In a concrete mixer's drum, a bearing cup 78 mm in diameter stands through the middle of a flat 6 mm base plate and reaches 89 mm into the drum. The drum's overhung weight tries to rock the cup in the plate: about 230 N·m, which reverses with every turn at 27 rpm, for 2,000 hours. This part braces the cup against the plate from the mix side, and is welded to both. On the plate it has to stay inside a 356 mm circle, where the drum's shell begins. Wet gravel slides over it, and it should leave no pocket for mix. Three 6 mm holes in the plate, 120 mm from its middle, vent and drain the space that the part closes off. 500 a year are wanted.

A cone does this best: it carries the rocking as push and pull along its wall, where a flat disc would bend. It runs from the plate at 300 mm diameter to the cup 40 mm higher, at about 20° to the plate, and sheds the mix.

Fatigue at the welds decides the details, because 2,000 hours are 3.3 million turns. Any flat next to a weld flexes, so the lands are drawn only 4 mm wide, of which about 3 mm stays flat after the 5 mm bends. That is enough for the bead. The wall is 2.5 mm mild steel.

It is spun over a mandrel, which suits a round part at this volume and needs no press tool. The bore of 78.4 mm slips over the cup with 0.2 mm all round.

CAD program (CadQuery, mm):

```python
"""Dome, drawn upside down: its end at the cup lies at z = 0, and its face on the plate at z = 40.

BASE_S and DOME_S are places along the drum's axis, of the plate's inner face and of the dome's end at the cup.
"""

import math

import cadquery as cq

BASE_S = -85
CUP_D = 78
DOME_S, DOME_R, DOME_T, DOME_BEND = -45, 150, 2.5, 5  # the cone that braces the cup
DOME_LAND = 4  # just wide enough for the bead: the cone runs up to both welds, so that no flat flexes as the drum turns
DOME = [(CUP_D / 2 + 0.2, DOME_T), (CUP_D / 2 + DOME_LAND, DOME_T), (DOME_R - DOME_LAND, DOME_S - BASE_S), (DOME_R, DOME_S - BASE_S)]
inside = DOME
thickness = DOME_T
radius = DOME_BEND

(x0, z0), (x1, _), (x2, _), (x3, z3) = inside
slope = math.atan2(z3 - z0, x2 - x1)
s, c = math.sin(slope), math.cos(slope)

# centres of the two bends
setback = radius * math.tan(slope / 2)
ax, az = x1 - setback, z0 + radius
bx, bz = x2 + setback, z3 - radius
wide, tight = radius + thickness, radius - thickness

result = (
    cq.Workplane("XZ")
    .moveTo(x0, z0)
    .lineTo(ax, z0)
    .tangentArcPoint((ax + radius * s, az - radius * c), relative=False)
    .lineTo(bx - radius * s, bz + radius * c)
    .tangentArcPoint((bx, z3), relative=False)
    .lineTo(x3, z3)
    .lineTo(x3, z3 - thickness)
    .lineTo(bx, z3 - thickness)
    .tangentArcPoint((bx - tight * s, bz + tight * c), relative=False)
    .lineTo(ax + wide * s, az - wide * c)
    .tangentArcPoint((ax, z0 - thickness), relative=False)
    .lineTo(x0, z0 - thickness)
    .close()
    .revolve(360, (0, 0, 0), (0, 1, 0))
)
```
